Behind a robot's elbow, a loop of cables turns down into a hollow shaft and needs shielding from the left and from behind above.

1. Datum: the elbow axis, along y to the left; x forward, z up. The housing's left face is at y 68. It has an open notch from x −77 to 21, above z 77.
2. M4 threads in that face at x 30, z 118 and z 160.
3. The loop comes over its crest at x 28, z 184 and passes x −22, z 137 near y 7; the bundle is about 15 mm thick.
4. A stop buffer sweeps past at y 71.5, between 82 and 102 mm from the axis. Farther out, the lower arm passes at y 76.5.
5. A motor's flank stands at y −31.
6. The hood comes off for cable work.
7. Light knocks only. 500 a year.

Only 3.5 mm is free between the housing's face and the passing buffer, so a moulded or cast cover would have to carry its ribs inside, in the notch. Sheet steel of 1.9 mm leaves 1.6 mm. The two M4 button heads stand about 2.2 mm higher, but they lie more than 115 mm from the axis, where the arm passes at y 76.5.

A flat side closes the notch and overlaps the housing by 17 mm for the screws. Its upper rear edge slants, and the roof folds from that edge, so one bend in DC01 shields both sides of the loop where it turns down. The roof is about 20 mm from the bundle's centre at z 137, but only some 10 mm where the loop bends over, which leaves the cables 2 or 3 mm. The roof reaches across to y −28, 3 mm short of the motor.

The loop's crest sets the height. The cables reach about z 192 there, so a hood that ended at z 171 would leave the top 21 mm open. Even one that ended at z 192 would stop its roof some 30 mm short of the crest, because of the slant. The side therefore rises to z 226, where the slanted edge meets its top at x 34. The roof ends just past the crest and covers it from behind above, still with one bend.

The roof is 4 mm shorter than its edge at each end, which keeps the bend clear of the corners. Laser cutting and one fold need no special tool at this volume.

The part in CadQuery (millimetres):

```python
"""Cable hood, lying on its outer face: x is the elbow's x, y is the elbow's z, and z runs to the right from the elbow's y 69.9. The roof folds up from the side's slanted edge."""

import math
import cadquery as cq

CLEARANCE = {3: 3.4, 4: 4.5, 5: 5.5, 6: 6.6, 8: 9, 10: 11, 12: 13.5, 16: 17.5, 20: 22}


def polar(radius, angle, centre=(0, 0)):
    return (centre[0] + radius * math.cos(math.radians(angle)), centre[1] + radius * math.sin(math.radians(angle)))


def bearing_to(a, b):
    return math.degrees(math.atan2(b[1] - a[1], b[0] - a[0]))


J3_FACE = 68
HOOD, HOOD_BEND, HOOD_REACH = 1.9, 2, -28
HOOD_SIDE = [(38, 77), (38, 226), (34, 226), (-77, 106), (-77, 77)]  # the slanted edge runs on past the loop's crest
HOOD_SCREWS = [(30, 118), (30, 160)]


def bent_strip(plane, start, top, thickness, radius):
    """The section of a bent sheet that runs along the plane's x from start, then turns up to the top; the bend starts at x 0."""
    outer = radius + thickness
    centre = (0, outer)
    return (
        plane.moveTo(start, 0)
        .lineTo(0, 0)
        .threePointArc(polar(outer, -45, centre), (outer, outer))
        .lineTo(outer, top)
        .lineTo(radius, top)
        .lineTo(radius, outer)
        .threePointArc(polar(radius, -45, centre), (0, thickness))
        .lineTo(start, thickness)
        .close()
    )


HOOD_FOLD, HOOD_INSET = (HOOD_SIDE[2], HOOD_SIDE[3]), 4

fold = cq.Plane(
    origin=(*HOOD_FOLD[1], 0),
    xDir=(*polar(1, bearing_to(*HOOD_FOLD) - 90), 0),
    normal=(*polar(1, bearing_to(*HOOD_FOLD) + 180), 0),
)

side = (
    cq.Workplane("XY")
    .polyline(HOOD_SIDE)
    .close()
    .pushPoints(HOOD_SCREWS)
    .circle(CLEARANCE[4] / 2)
    .extrude(HOOD)
)
roof = bent_strip(
    cq.Workplane(fold).workplane(offset=HOOD_INSET), -5, J3_FACE + HOOD - HOOD_REACH, HOOD, HOOD_BEND
).extrude(math.dist(*HOOD_FOLD) - 2 * HOOD_INSET)

result = side.union(roof)
```
